Design the platform between an air tank and the compressor on top of it. Origin: over the tank's middle, on the platform's upper face, x along the tank.

Two cradles carry it, with flat tops from x -270 to -200 and 380 to 450, 500 mm wide; their M10 bolts are at x -240 and 420, y ±220. Above, four rubber mounts with M8 threads stand at x -355 and 525, y ±160, and bring down 160 kg, with vibration. A cabinet's end walls have their inner faces at x -420 and 600, its back wall at y 320. M5 screws hold them 16 mm up: at y 0 and ±260 on the ends, and at x -170, 90 and 350 on the back. The front, a door, is at y -320. With its cooler, duct and starter, the cabinet brings down another 75 kg, up to 50 kg of it at the x -420 end. An oil hose goes down at x 570, y -270; its crimped ends are 31.2 mm across corners. 60 a year.

The mounts stand up to 85 mm beyond the cradles, so the platform needs depth, and the walls need something upright to screw to. Turning up all four edges gives both. I use 2.5 mm S235, laser cut, folded and powder coated.

The tray covers x -420 to 600 and y ±320, so its rims lie against the cabinet's walls. They are 30 mm high outside, which leaves 11.5 mm above the screws' centres.

Each pair of mounts brings 785 N, or 67 N m at the cradle's edge. The cabinet adds up to 490 N, 150 mm from that edge, or 74 N m. If the whole section works together, these 141 N m are about 102 MPa at the top of the rims, against a yield point of 235. A flat sheet would be far too limp.

Holes are 9 mm for the mounts and 11 mm for the cradles, with nine of 6 mm in the rims. Behind each of these nine, an M5 weld nut goes on the rim's inner face before coating, with its thread masked. One of 36 mm lets the hose's crimped end through and leaves room for a grommet.

CAD program (CadQuery, mm):

```python
"""Deck."""

import cadquery as cq

BOSS_OUT = 20
SADDLE_HOLES = (40, 220)
CRADLES_AT = (-200, 380)
DECK_T = 2.5
DECK_RIM = 30
CABINET_FROM, CABINET_TO, CABINET_HALF = -420, 600, 320
SUB_FROM = -385
SUB_TO = 555
SUB_HALF = 190
MOUNT_IN = 30
SEPARATOR_AT = (440, 20)
SEPARATOR_D = 168
OIL_ELBOW = (-24, 26)
OIL_DRAIN_Y = -270
HOSE_HOLE = 36


def channel(plane, half, length, t, leg):
    """A sheet with a leg folded up along both sides, to outside sizes; the inner bend radius is t."""
    return (
        cq.Workplane(plane, origin=(CABINET_MID, 0, 0))
        .moveTo(0, -t)
        .lineTo(half - 2 * t, -t)
        .tangentArcPoint((half, t), relative=False)
        .lineTo(half, leg - t)
        .lineTo(half - t, leg - t)
        .lineTo(half - t, t)
        .tangentArcPoint((half - 2 * t, 0), relative=False)
        .lineTo(0, 0)
        .mirrorY()
        .extrude(length / 2, both=True)
    )


CABINET_MID = (CABINET_FROM + CABINET_TO) / 2
CABINET_L = CABINET_TO - CABINET_FROM
OIL_DRAIN_HOLE = (SEPARATOR_AT[0] + SEPARATOR_D / 2 + BOSS_OUT + OIL_ELBOW[1], OIL_DRAIN_Y)
CRADLE_BOLTS = [(x + side * SADDLE_HOLES[0], j * SADDLE_HOLES[1]) for x, side in zip(CRADLES_AT, (-1, 1)) for j in (-1, 1)]
FOOT_ROW = [(x, 16) for x in (-260, 0, 260)]

# The sheet reaches past the ends of the legs, which leaves a relief at each corner
web = cq.Workplane("XY", origin=(CABINET_MID, 0, -DECK_T / 2)).box(
    CABINET_L - 4 * DECK_T, 2 * CABINET_HALF - 4 * DECK_T, DECK_T
)
deck = web.union(
    channel("YZ", CABINET_HALF, CABINET_L - 6 * DECK_T, DECK_T, DECK_RIM)
).union(
    channel("XZ", CABINET_L / 2, 2 * CABINET_HALF - 6 * DECK_T, DECK_T, DECK_RIM)
)

mounts = (
    cq.Workplane("XY", origin=((SUB_FROM + SUB_TO) / 2, 0, 0))
    .rarray(SUB_TO - SUB_FROM - 2 * MOUNT_IN, 2 * (SUB_HALF - MOUNT_IN), 2, 2)
    .circle(9 / 2)
    .extrude(-DECK_T)
)
cradle_bolts = cq.Workplane("XY").pushPoints(CRADLE_BOLTS).circle(11 / 2).extrude(-DECK_T)
side_nuts = (
    cq.Workplane("YZ", origin=(CABINET_FROM, 0, 0))
    .pushPoints(FOOT_ROW)
    .circle(6 / 2)
    .extrude(CABINET_L)
)
back_nuts = (
    cq.Workplane("XZ", origin=(CABINET_MID, CABINET_HALF, 0))
    .pushPoints(FOOT_ROW)
    .circle(6 / 2)
    .extrude(DECK_T)
)
oil_drain = cq.Workplane("XY").pushPoints([OIL_DRAIN_HOLE]).circle(HOSE_HOLE / 2).extrude(-DECK_T)

result = deck.cut(mounts).cut(cradle_bolts).cut(side_nuts).cut(back_nuts).cut(oil_drain)
```
